At the back of a drone, a plate under the rear cross tube carries two instruments. Datum: a point below the tube's axis at the aircraft's middle; x across, y aft, in mm.

- Two tube clamps at x ±21: M3 bolts at y ±11 and a 2 mm locating pin at y 0.
- A rangefinder, 22 g, hangs beneath and looks down: M3 screws at (±14, -26).
- Four rubber dampers stand on the plate at (±25, 23) and (±25, 45). Their necks are 7 mm and made for a 2 mm plate.
- A camera box hangs from those dampers on two 6 mm posts, which pass down through your plate's level at (±14, 47). The posts must be free to move 1 mm any way. The box and its hanger weigh under 100 g.

Allow for 3 g and for rain. We build 60 a year, and every gram at the tail counts.

The dampers ask for 2 mm, and all seats lie in one plane, so I rout the plate from 2 mm phenolic laminate.

The posts decide the outline. Behind the clamps the plate splits into a fork with two arms 13 mm wide and 37 mm between them. The posts' outer sides are at x ±17 and the arms begin at ±18.5, so each has 1.5 mm to move. An open fork also lets the hanger and box be fitted from above and below without threading anything through holes.

The weak place is an arm at its front damper hole, where at least 13 - 7 = 6 mm remain. At 3 g each arm carries 1.5 N. Even if all of it hung on the rear damper, 22 mm further back, the stress would be only 8 MPa.

A 28 x 30 mm window between the clamps saves mass. The plate measures 63 x 87.5 mm.

The part in CadQuery (millimetres):

```python
"""Tail plate, its underside on z = 0. y counts from the centre of the aircraft, so the brief's datum lies at y = 243 (CROSS_Y)."""

import cadquery as cq

PLATE = 2
M3_CLEAR = 3.2
CROSS_Y = 243
CLAMP_BOLTS = 22
PIN_CLEAR = 2.2
TAIL_CLAMP = 21
DAMPER_NECK = 7
BOX_Y = CROSS_Y + 42
HANGER_Y = BOX_Y - 8
HANGER_DAMPERS = (50, 22)
HANGER_ARM = 13
RANGER_Y = CROSS_Y - 26
RANGER_SCREWS = 28
SIDES = (1, -1)


def corners(width, length, x=0, y=0):
    return [(x + i * width / 2, y + j * length / 2) for i in SIDES for j in SIDES]


def mirrored(half):
    """The closed outline of which this is the half at +x."""
    return [*half, *[(-x, y) for x, y in half[::-1] if x]]


FORK_X = [(HANGER_DAMPERS[0] + side * HANGER_ARM) / 2 for side in (-1, 1)]
FORK_Y = [HANGER_Y + side * (HANGER_DAMPERS[1] + HANGER_ARM) / 2 for side in (-1, 1)]

window = (
    cq.Workplane("XY")
    .box(28, 30, PLATE, centered=(True, True, False))
    .edges("|Z")
    .fillet(5)
    .translate((0, CROSS_Y + 2, 0))
)

plate = (
    cq.Workplane("XY")
    .polyline(mirrored([(20, RANGER_Y - 10), (25.5, CROSS_Y - 16), (25.5, FORK_Y[0] - 6), (FORK_X[1], FORK_Y[0]), (FORK_X[1], FORK_Y[1]), (FORK_X[0], FORK_Y[1]), (FORK_X[0], FORK_Y[0] + 8)]))
    .close()
    .extrude(PLATE)
    .edges("|Z")
    .fillet(3)
    .faces(">Z")
    .workplane(origin=(0, 0, 0))
    .pushPoints([*corners(2 * TAIL_CLAMP, CLAMP_BOLTS, y=CROSS_Y), *[(side * RANGER_SCREWS / 2, RANGER_Y) for side in SIDES]])
    .hole(M3_CLEAR)
    .pushPoints([(side * TAIL_CLAMP, CROSS_Y) for side in SIDES])
    .hole(PIN_CLEAR)
    .pushPoints(corners(*HANGER_DAMPERS, y=HANGER_Y))
    .hole(DAMPER_NECK)
    .cut(window)
)

result = plate
```
